This is the upper cover of a mobile robot's right rear corner, above the slot through which a safety scanner looks out. Rental crews will scrape it along racking.

Datum: the corner where the side and rear faces would meet, and the underside of the scanner's ceiling plate.
- The ceiling plate, 2 mm thick with a corner radius of 108, is welded inside the lower edge.
- The deck above has a corner radius of 110; its frame is 76 up.
- Along the side, the next panel starts at 346.
- Along the rear, an end plate lies 2 mm inside the face from 243 to 304; the cover should lap onto it.
- A recessed stop button's pocket, opening 50 x 46, is centred 183 along the side and 39 up.
- The scanner's round case, 80 across, is centred 65 in from both faces.

200 a year.

One strip goes round the corner, so there is no seam where it gets scraped. It is 2 mm DC01, which bends well and can be welded and powder coated. The strip is laser cut flat, about 570 mm long, and bent on the press brake; no tool has to be made for 200 a year.

The outside radius is 110, in line with the deck. The inside is then 108 and fits round the ceiling plate, which holds the shape once it is welded. The scanner's case still clears the bend by about 4 mm.

The strip is 76 high and fills the space up to the deck frame. It runs 345 along the side, a 1 mm gap from the next panel, and 274 along the rear, where it laps 31 mm onto the end plate. The only opening is the 50 x 46 window for the stop button, cut with the outline.

The model, in build123d:

```python
"""Right rear band, in the robot's coordinates: z points up, and the brief's datum lies at (588, 613, 101)."""

from math import radians, sin, tan
from build123d import *

HALF_W, HALF_L, CORNER_R = 588, 613, 110
SKIN, SKIN_R = 2, 2  # sheet thickness, and the inner bend radius where no other is given
WALL_TOP = 177
COVER_X = 314
SIDE_Y = (-336, 268)
STOP_Y = (-440, 430)
STOP_Z = 140
STOP_WINDOW = (50, 46)
SLOT_Z = (60, 101)
ADD, CUT = Mode.ADD, Mode.SUBTRACT


def edges_through(corners, closed=False):
    """Lines through corners (x, y), with an arc at each corner (x, y, radius)."""
    points, arcs, edges = [Vector(c[0], c[1]) for c in corners], [], []
    for k, (c, p) in enumerate(zip(corners, points)):
        if len(c) == 2 or not c[2]:
            arcs.append((p, None, p))
            continue
        back, on = (points[k - 1] - p).normalized(), (points[(k + 1) % len(points)] - p).normalized()
        half = radians(back.get_angle(on)) / 2
        arcs.append((p + back * (c[2] / tan(half)), p + (back + on).normalized() * (c[2] / sin(half) - c[2]), p + on * (c[2] / tan(half))))
    for k, (start, middle, end) in enumerate(arcs):
        if (k or closed) and (start - arcs[k - 1][2]).length > 1e-6:
            edges.append(Edge.make_line(arcs[k - 1][2], start))
        if middle is not None:
            edges.append(Edge.make_three_point_arc(start, middle, end))
    return edges


def outline(corners, mode=ADD):
    face = Face(Wire(edges_through(corners, closed=True)))
    add(face if face.normal_at().Z > 0 else -face, mode=mode)


def bent(corners, t=SKIN, r=SKIN_R):
    """The section of a bent sheet: one face runs through the corners, and the metal lies to its left. A third number is that corner's inner radius."""
    points = [Vector(c[0], c[1]) for c in corners]
    ways = [(b - a).normalized() for a, b in zip(points, points[1:])]
    near, far = [], []
    for k, (c, p) in enumerate(zip(corners, points)):
        before, after = ways[max(k - 1, 0)], ways[min(k, len(ways) - 1)]
        q = p + Vector(-before.Y - after.Y, before.X + after.X) * (t / (1 + before.dot(after)))
        inner, left = c[2] if len(c) > 2 else r, before.cross(after).Z > 0
        radii = (0, 0) if k in (0, len(ways)) else (inner + t, inner) if left else (inner, inner + t)
        near.append((p.X, p.Y, radii[0]))
        far.append((q.X, q.Y, radii[1]))
    outline(near + far[::-1])


def level(z, x=0, y=0):
    return Plane((x, y, z))


def along(x, y=0, z=0):
    """A lengthwise plane: its X and Y are the robot's y and z, and it faces +x."""
    return Plane((x, y, z), (0, 1, 0), (1, 0, 0))


def side_windows(size, places, r=4):
    """Openings in the robot's right side."""
    with BuildSketch(along(HALF_W)) as openings:
        with Locations(*places):
            RectangleRounded(*size, r)
    extrude(openings.sketch, amount=-SKIN, mode=CUT)


with BuildPart() as band:
    with BuildSketch(level(SLOT_Z[1])):
        bent([(HALF_W, SIDE_Y[1]), (HALF_W, HALF_L), (COVER_X, HALF_L)], r=CORNER_R - SKIN)
    extrude(amount=WALL_TOP - SLOT_Z[1])
    side_windows(STOP_WINDOW, [(STOP_Y[1], STOP_Z)], 2)

result = band.part
```
